This upright separates a sideboard's drawer bay (left) from its cupboard (right); 2,000 a year, indoors, painted. Heights start at the floor board, depths at mid-depth, front negative.

It stands between floor and top, 618 mm apart, behind drawer fronts ending at -200; the wall may be as near as 225.

- Floor and top: 8 mm dowels at ±160. Floor: 4 x 40 screws at ±96. Top: 34 mm cam bolts at ±128.
- Both faces: 4 mm backs at 209.6; rear rails at 198.6, with bolts at height 554 left, 570 right, and dowels 32 above and below.
- Left: slide screws at -163, -35, 61; heights 103, 308, 513.
- Right: front rail at -180, bolt at height 583, dowels 20 above and below; hinge screws at -163, 16 either side of heights 103 and 513; 5 mm shelf pins at ±160, heights 260, 292, 324.

It carries about 600 N downward.

Fittings enter this board from both faces, so the wood left between them decides the design. In 18 mm MDF, the 13 mm holes for the two rear rails would run into each other if they were opposite. The rails' 16 mm difference in height leaves at least 8 mm between neighbouring holes.

The back panels sit in grooves 4.8 mm wide and 6 mm deep, one in each face, with a 6 mm web between them. The front edge stands at -198, 2 mm behind the drawer fronts, and has a 1.5 mm radius.

The top's bolts enter 8 mm bores and are gripped by 15 mm cams. The cams' seats are 13.5 mm deep in the cupboard face, where a screwdriver reaches them. The screws from below get 24 mm pilots, so that they don't split the MDF edge.

The router works both faces, a jig guides the end bores, and the board is sealed and painted.

The model, in OpenSCAD:

```openscad
// Divider.

$fn = 96;

BOARD = 18;
DEPTH = 450;
OVERHANG = 4;
GROOVE_W = 4.8;
GROOVE_DEEP = 6;
BACK_Y = 210;
RAIL_H = 96;
RAIL_STAGGER = 16;  // rear rails, staggered so that their fittings pass in the divider
PIN_Y = 160;
PIN_Z = 292;
// fittings either side of mid-depth
DOWEL_Y = 160;
CAM_Y = 128;
SCREW_Y = 96;
STOP_T = 20;
STOP_H = 70;
STOP_DOWEL_ZS = [-20, 20];
BUMPER_H = 10;
FRONT_H = 200;
FRONT_R = 1.5;
RECESS = 3;
GAP_ABOVE = 5;
GAP_BELOW = 3;
SLIDE_HOLES = [35, 163, 259];  // holes on the 37/32 grid
SLIDE_SETBACK = 2;
GRID = 32;
FACE_BORE = 13;
DOWEL_D = 8;
DOWEL_L = 30;
DOWEL_IN = 12;
CAM_D = 15;  // 15 mm cam connector
CAM_REACH = 34;
CAM_UNDER = 4.5;
BOLT_PILOT = 5;
BOLT_BORE = 8;
PIN_D = 5;
PIN_IN = 10;
PILOT = 2.8;
LONG_SCREW = 40;
HINGE_Z = 205;
PLATE_ROW = 37;
DOOR_H = 3 * FRONT_H + 2 * GAP_ABOVE;
INNER_H = GAP_BELOW + DOOR_H + GAP_ABOVE;
SIDE_Y = DEPTH / 2 - OVERHANG;
FACE_Y = RECESS - SIDE_Y;
INSIDE_Y = FACE_Y + BOARD;
SLIDE_Y = INSIDE_Y + SLIDE_SETBACK;
RAIL_Y = BACK_Y - GROOVE_W / 2 - BOARD / 2;
STOP_Y = INSIDE_Y + BUMPER_H + STOP_T / 2;
EDGE_BORE = DOWEL_L - DOWEL_IN + 1;
LONG_PILOT = LONG_SCREW - BOARD + 2;
DOOR_Z = GAP_BELOW + DOOR_H / 2;
FRONT_ZS = [for (k = [1, 0, -1]) DOOR_Z + k * (FRONT_H + GAP_ABOVE)];
LONG_RAIL_Z = INNER_H - RAIL_H / 2;
SHORT_RAIL_Z = LONG_RAIL_Z - RAIL_STAGGER;
STOP_Z = INNER_H - STOP_H / 2;
BOTH = [-1, 1];
EPS = 0.01;

// Flat-bottomed holes at [y, z] points in the left (-1) or right (1) face.
module bore_face(d, depth, side, points) {
    for (p = points)
        translate([side * (BOARD / 2 + EPS), p[0], p[1]])
            rotate([0, -side * 90, 0])
                cylinder(d = d, h = depth + EPS);
}

// Flat-bottomed holes before and behind mid-depth in the bottom or top end.
module bore_end(d, depth, z, y) {
    for (s = BOTH)
        translate([0, s * y, z == 0 ? -EPS : z - depth])
            cylinder(d = d, h = depth + EPS);
}

// Holes for a rail's bolts and dowels in the face that the rail butts against.
module cut_rail_seat(side, y, z, cam_zs, dowel_zs) {
    bore_face(BOLT_PILOT, FACE_BORE, side, [for (k = cam_zs) [y, z + k]]);
    bore_face(DOWEL_D, FACE_BORE, side, [for (k = dowel_zs) [y, z + k]]);
}

// Board standing on z = 0, with its front edges rounded.
module board(front_y) {
    linear_extrude(INNER_H)
        hull() {
            for (s = BOTH)
                translate([s * (BOARD / 2 - FRONT_R), front_y + FRONT_R])
                    circle(r = FRONT_R);
            translate([-BOARD / 2, front_y + FRONT_R])
                square([BOARD, SIDE_Y - front_y - FRONT_R]);
        }
}

// Side or divider, standing on z = 0, with its joints to top and bottom.
module upright(front_y, cam_side) {
    difference() {
        board(front_y);
        bore_end(DOWEL_D, EDGE_BORE, 0, DOWEL_Y);
        bore_end(PILOT, LONG_PILOT, 0, SCREW_Y);
        bore_end(DOWEL_D, EDGE_BORE, INNER_H, DOWEL_Y);
        bore_end(BOLT_BORE, CAM_REACH, INNER_H, CAM_Y);
        bore_face(CAM_D, BOARD / 2 + CAM_UNDER, cam_side,
                  [for (s = BOTH) [s * CAM_Y, INNER_H - CAM_REACH]]);
    }
}

// The back's groove and the rear rail's holes in one face of an upright.
module cut_rear_joints(side, rail_z) {
    translate([side * BOARD / 2, BACK_Y, INNER_H / 2])
        cube([2 * GROOVE_DEEP, GROOVE_W, INNER_H + 2 * EPS], center = true);
    cut_rail_seat(side, RAIL_Y, rail_z, [0], [-GRID, GRID]);
}

module cut_drawer_face(side) {
    cut_rear_joints(side, SHORT_RAIL_Z);
    bore_face(PILOT, FACE_BORE + 1, side,
              [for (z = FRONT_ZS, y = SLIDE_HOLES) [SLIDE_Y + y, z]]);
}

module cut_cupboard_face(side) {
    cut_rear_joints(side, LONG_RAIL_Z);
    cut_rail_seat(side, STOP_Y, STOP_Z, [0], STOP_DOWEL_ZS);
    bore_face(PIN_D, PIN_IN + 1, side,
              [for (s = BOTH, k = [-1, 0, 1]) [s * PIN_Y, PIN_Z + k * GRID]]);
    bore_face(PILOT, FACE_BORE, side,
              [for (h = BOTH, s = BOTH) [INSIDE_Y + PLATE_ROW, DOOR_Z + h * HINGE_Z + s * GRID / 2]]);
}

module divider() {
    difference() {
        upright(SLIDE_Y, 1);
        cut_drawer_face(-1);
        cut_cupboard_face(1);
    }
}

divider();
```
